Between a mini servo's motor and its gears lies a 15.2 x 35.2 mm deck that keeps gear axes at 7.05 and 15.85 mm from the motor's axis, within 0.04 mm. Measured up from the motor's front face, the motor's 4.49 mm nose ends at 1.0 mm and its 3.2 mm pinion at 3.5 mm; straight above that pinion a 2.22 mm bush must show its face at 6.1 mm, inside a gear hub bored 6.2 mm, while a 12 mm wheel reaches the pinion from the 7.05 mm axis, whose own bush has its face at 2.2 mm. At 15.85 mm a 4 x 7 x 2 mm bearing under 56 N starts at 0.1 mm, over a potentiometer with a 5.96 mm nose, and a 1.6 mm wide lug on the shaft there must be stopped 85 degrees each way with 57 N at 4.6 mm radius, 3.6 mm up; 30,000 a year. The deck is clamped between an aluminium sleeve, 13.0 mm wide inside, that ends 0.9 mm below the motor's face, and a gear cover that starts 2.1 mm above it with a 33.5 mm long rebate. Four 1.6 mm screws pass through on an 11.2 x 31.2 mm grid, centred 7.1 mm from the motor's axis; two more hold the potentiometer by its ears, 4.0 mm below the motor's face and 5.9 mm from the potentiometer's axis.

So many seats and posts on one plate call for a moulding, in glass-filled nylon 6 for stiffness. The seats for nose, bearing and bushes are milled afterwards, since moulding alone holds about 0.1 mm. The motor's nose enters a 4.5 mm seat, so the first centre distance depends on this piece alone.

The bush above the pinion needs a support that leaves the wheel's side open. Half a ring, 5.8 mm across, rises behind the pinion and ends in a cap with the bush's seat. It clears the hub by 0.2 mm.

The plate is 1.2 mm thick. A 5.2 mm wide spine under it joins the seats and stays 0.2 mm off the motor's face. The 6.0 mm hole for the potentiometer's nose lies in line with the bearing, and its edge supports only the outer ring.

Each stop rib is set flat to the lug at 85 degrees, with a buttress behind. The 57 N acts 1.5 mm above the plate on a root of about 2.6 x 4 mm, and bends it with some 12 MPa.

The model, in CadQuery:

```python
"""Gear deck. The origin lies under the middle of the servo's body: the motor's front face is at z = 16.2, and its axis at y = -7.1."""

import math
import cadquery as cq

WIDTH, LENGTH, CORNER_R = 15.2, 35.2, 0.8
DECK_Z = 15.3
COVER_Z = 18.3
WALL = 1.0
CORE_DRAFT = 0.5
INNER_R = 0.3
ROOM_W, ROOM_L = WIDTH - 2 * WALL, LENGTH - 2 * WALL
LIP_T, LIP_H, LIP_PLAY = 0.8, 0.8, 0.1  # lips that enter the sleeve
REBATE = 0.15
REGISTER_PLAY = 0.02
SCREW_GRID = (11.2, 31.2)
SCREW_HOLE_D = 1.8
SCREW_PILOT_D = 1.35
SCREW_BOSS_D = 3.4
POT_SCREW_L = 4
SCREW_TIP_ROOM = 0.6
OUTPUT_Y = 8.75
EDGE_R = 0.2
GEAR_ROOM_W, GEAR_ROOM_CORNER, GEAR_ROOM_R = 13.3, 4.5, 1.5
FIRST_MODULE, MOTOR_PINION_TEETH, FIRST_WHEEL_TEETH, FIRST_WHEEL_D = 0.3, 8, 39, 12.0
OUTPUT_MODULE, THIRD_PINION_TEETH, OUTPUT_WHEEL_TEETH = 0.4, 13, 31
MIDDLE_Y = OUTPUT_Y - OUTPUT_MODULE * (THIRD_PINION_TEETH + OUTPUT_WHEEL_TEETH) / 2
MOTOR_Y = MIDDLE_Y - FIRST_MODULE * (MOTOR_PINION_TEETH + FIRST_WHEEL_TEETH) / 2
NOSE_H = 0.1
LEAD_IN = 0.1
PRESS = 0.02  # of the bearing into its seat
FIRST_Z = 18.4
SECOND_Z = 22.3
BUSH_SEAT_D, BUSH_L = 2.2, 1.4  # each bush is pressed to its seat's floor, and stands proud as a thrust face
DECK_BUSH_Z = FIRST_Z - BUSH_L
LOWER_BEARING_D, LOWER_BEARING_Z = 7, 16.3  # MR74
OUTPUT_WHEEL_Z = 21.25
STOP_LUG_W = 1.6
STOP_GAP = 0.3
HARD_STOP = 85
MOTOR_FACE_Z = 16.2
MOTOR_NOSE_D = 4.5
MOTOR_NOSE_H = 1.0
MOTOR_GAP = 0.2
POT_H = 3.6
POT_FACE_Z = 15.2
POT_FACE_GAP = 0.2
POT_NOSE_D = 6.0
POT_EAR_RADIUS, POT_EAR_ANGLE, POT_EAR_D, POT_EAR_T = 5.9, 70, 3.2, 0.6
POT_BACK_Z = POT_FACE_Z - POT_H
DECK_T, SPINE_W, SPINE_Z, BEARING_BOSS_D = 1.2, 5.2, MOTOR_FACE_Z + MOTOR_GAP, 9.0
BRIDGE_D, BRIDGE_BORE_D, BRIDGE_CAP_D, BRIDGE_Z, BRIDGE_REACH = 5.8, 4.2, 3.9, 20.0, 0.5
BRIDGE_TOP_Z, FIRST_GEAR_SLIDE = SECOND_Z - NOSE_H, 1.0  # the first gear comes down beside the bridge, and slides under it
STOP_RIB_X, STOP_RIB_W, STOP_RIB_BACK = 3.8, 2.6, 3.0
REGISTER_Y, SIDE_LIP_Y, SIDE_LIP_L = 10.5, 6, 4
SLEEVE_INSET = 0.1  # the deck stands proud of the sleeve all round
SLEEVE_ROOM_W = ROOM_W - 2 * SLEEVE_INSET
LIP_ROOT_T = LIP_T + LIP_PLAY + SLEEVE_INSET
# seats: y, diameter, mouth, floor
LOWER_SEAT = (OUTPUT_Y, LOWER_BEARING_D - PRESS, COVER_Z, LOWER_BEARING_Z)
NOSE_SEAT = (MOTOR_Y, MOTOR_NOSE_D, SPINE_Z, SPINE_Z + MOTOR_NOSE_H)
DECK_BUSH_SEATS = [(MIDDLE_Y, BUSH_SEAT_D, COVER_Z, DECK_BUSH_Z), (MOTOR_Y, BUSH_SEAT_D, BRIDGE_TOP_Z, SECOND_Z - BUSH_L)]


def level(z, y=0):
    return cq.Workplane("XY", origin=(0, y, z))


def seat_bore(y, diameter, mouth, floor):
    """A flat-bottomed seat with its lead-in."""
    r = diameter / 2
    lead_z = mouth + math.copysign(2 * LEAD_IN, floor - mouth)
    return (
        cq.Workplane("XZ", origin=(0, y, 0))
        .polyline([(0, mouth), (r + LEAD_IN, mouth), (r, lead_z), (r, floor), (0, floor)])
        .close()
        .revolve(360, (0, 0, 0), (0, 1, 0))
    )


def gear_room(inset):
    """The room round the gears: its corners are cut off for the case screws."""
    return (
        level(COVER_Z)
        .rect(GEAR_ROOM_W - 2 * inset, ROOM_L - 2 * inset)
        .extrude(LIP_H)
        .edges("|Z")
        .chamfer(GEAR_ROOM_CORNER - (2 - math.sqrt(2)) * inset)  # the slanted walls move in by the inset too
        .edges("|Z")
        .fillet(GEAR_ROOM_R - inset)
    )


def deck_hollow():
    """All that the core forms under the deck."""
    plate_z = COVER_Z - DECK_T
    boss_w = 2 * (SCREW_BOSS_D - WALL / 2)
    screw_bosses = (
        level(DECK_Z)
        .rarray(ROOM_W, ROOM_L, 2, 2)
        .rect(boss_w, boss_w)
        .extrude(plate_z - DECK_Z)
        .edges("|Z")
        .fillet(SCREW_BOSS_D / 2)
    )
    hollow = (
        level(DECK_Z)
        .rect(ROOM_W, ROOM_L)
        .extrude(plate_z - DECK_Z)
        .cut(screw_bosses)
        .faces(">Z")
        .edges()
        .fillet(INNER_R)
    )
    # a spine joins the three seats, and stays clear of the motor's face
    spine = (
        level(plate_z, (MOTOR_Y + OUTPUT_Y) / 2)
        .slot2D(OUTPUT_Y - MOTOR_Y + SPINE_W, SPINE_W, 90)
        .extrude(SPINE_Z - plate_z)
    )
    motor_boss = level(plate_z, MOTOR_Y).circle(MOTOR_NOSE_D / 2 + 1.5 * WALL).extrude(SPINE_Z - plate_z)
    boss_h = POT_FACE_Z + POT_FACE_GAP - plate_z
    bearing_boss = level(plate_z, OUTPUT_Y).circle(BEARING_BOSS_D / 2).extrude(boss_h)
    ear_web = (
        level(plate_z, OUTPUT_Y)
        .transformed(rotate=(0, 0, POT_EAR_ANGLE))
        .rect(2 * POT_EAR_RADIUS, POT_EAR_D - WALL)
        .extrude(boss_h)
    )
    hollow = hollow.cut(spine.union(motor_boss)).cut(bearing_boss.union(ear_web))

    pot_nose = level(DECK_Z, OUTPUT_Y).circle(POT_NOSE_D / 2).extrude(LOWER_BEARING_Z - DECK_Z)
    nose_floor = SPINE_Z + MOTOR_NOSE_H
    bridge_bore = cq.Workplane(
        obj=cq.Solid.makeCone(
            BRIDGE_BORE_D / 2, BRIDGE_CAP_D / 2, BRIDGE_Z - nose_floor, cq.Vector(0, MOTOR_Y, nose_floor), cq.Vector(0, 0, 1)
        )
    )
    screw_holes = level(DECK_Z).rarray(*SCREW_GRID, 2, 2).circle(SCREW_HOLE_D / 2).extrude(COVER_Z - DECK_Z)
    return hollow.union(pot_nose).union(seat_bore(*NOSE_SEAT)).union(bridge_bore).union(screw_holes)


def stop_rib():
    """Its face lies flat against the output's lug at the end of the travel; its back follows the first wheel as a buttress."""
    height = OUTPUT_WHEEL_Z - STOP_GAP - COVER_Z
    wheel = level(COVER_Z, MIDDLE_Y + FIRST_GEAR_SLIDE).circle(FIRST_WHEEL_D / 2 + LEAD_IN).extrude(height)
    lug = (
        level(COVER_Z, OUTPUT_Y)
        .transformed(rotate=(0, 0, 90 - HARD_STOP))
        .rect(2 * WIDTH, STOP_LUG_W)
        .extrude(height)
    )
    return (
        level(COVER_Z)
        .moveTo(STOP_RIB_X, STOP_RIB_BACK)
        .rect(STOP_RIB_W, OUTPUT_Y - STOP_RIB_BACK, centered=False)
        .extrude(height)
        .cut(wheel)
        .cut(lug)
        .edges("|Z")
        .fillet(EDGE_R)
    )


deck = level(DECK_Z).rect(WIDTH, LENGTH).extrude(COVER_Z - DECK_Z).edges("|Z").fillet(CORNER_R)

# the bridge: half a ring behind the motor pinion carries the second gear's lower bush
half_chord = math.sqrt((BRIDGE_D / 2) ** 2 - BRIDGE_REACH**2)
bridge = (
    level(COVER_Z, MOTOR_Y)
    .moveTo(-half_chord, BRIDGE_REACH)
    .threePointArc((0, -BRIDGE_D / 2), (half_chord, BRIDGE_REACH))
    .close()
    .extrude(BRIDGE_TOP_Z - STOP_GAP - COVER_Z, taper=CORE_DRAFT)
)
bridge_cap = level(BRIDGE_Z, MOTOR_Y).circle(BRIDGE_CAP_D / 2).extrude(BRIDGE_TOP_Z - BRIDGE_Z)
deck = deck.union(bridge).union(bridge_cap).cut(deck_hollow())

# registers that enter both ends of the gear cover's rebate
registers = (
    gear_room(REGISTER_PLAY - REBATE)
    .cut(gear_room(REGISTER_PLAY - REBATE + LIP_T))
    .cut(level(COVER_Z).rect(WIDTH, 2 * REGISTER_Y).extrude(LIP_H))
    .faces(">Z")
    .edges()
    .chamfer(2 * LEAD_IN)
)
deck = deck.union(registers)

# lips that enter the sleeve, and only keep the deck from turning about the motor's nose
lips = (
    level(DECK_Z - LIP_H, SIDE_LIP_Y)
    .rarray(SLEEVE_ROOM_W - 2 * LIP_PLAY - LIP_T, 1, 2, 1)
    .rect(LIP_T, SIDE_LIP_L)
    .extrude(LIP_H)
    .faces("<Z")
    .edges()
    .chamfer(2 * LEAD_IN)
)
lip_roots = (
    level(DECK_Z, SIDE_LIP_Y)
    .rarray(ROOM_W - LIP_ROOT_T, 1, 2, 1)
    .rect(LIP_ROOT_T, SIDE_LIP_L)
    .extrude(COVER_Z - DECK_T - DECK_Z)
)
deck = deck.union(lip_roots).union(lips)

# two ribs stop the output's lug
rib = stop_rib()
deck = deck.union(rib).union(rib.mirror("YZ"))

# posts for the potentiometer's ears
ears = level(POT_BACK_Z + POT_EAR_T, OUTPUT_Y).polarArray(POT_EAR_RADIUS, POT_EAR_ANGLE, 360, 2)
posts = ears.circle(POT_EAR_D / 2).extrude(COVER_Z - DECK_T - POT_BACK_Z - POT_EAR_T)
pilots = (
    level(POT_BACK_Z + POT_EAR_T, OUTPUT_Y)
    .polarArray(POT_EAR_RADIUS, POT_EAR_ANGLE, 360, 2)
    .circle(SCREW_PILOT_D / 2)
    .extrude(POT_SCREW_L + SCREW_TIP_ROOM - POT_EAR_T)
)
deck = deck.union(posts).cut(pilots)

for seat in (LOWER_SEAT, *DECK_BUSH_SEATS):
    deck = deck.cut(seat_bore(*seat))

result = deck
```
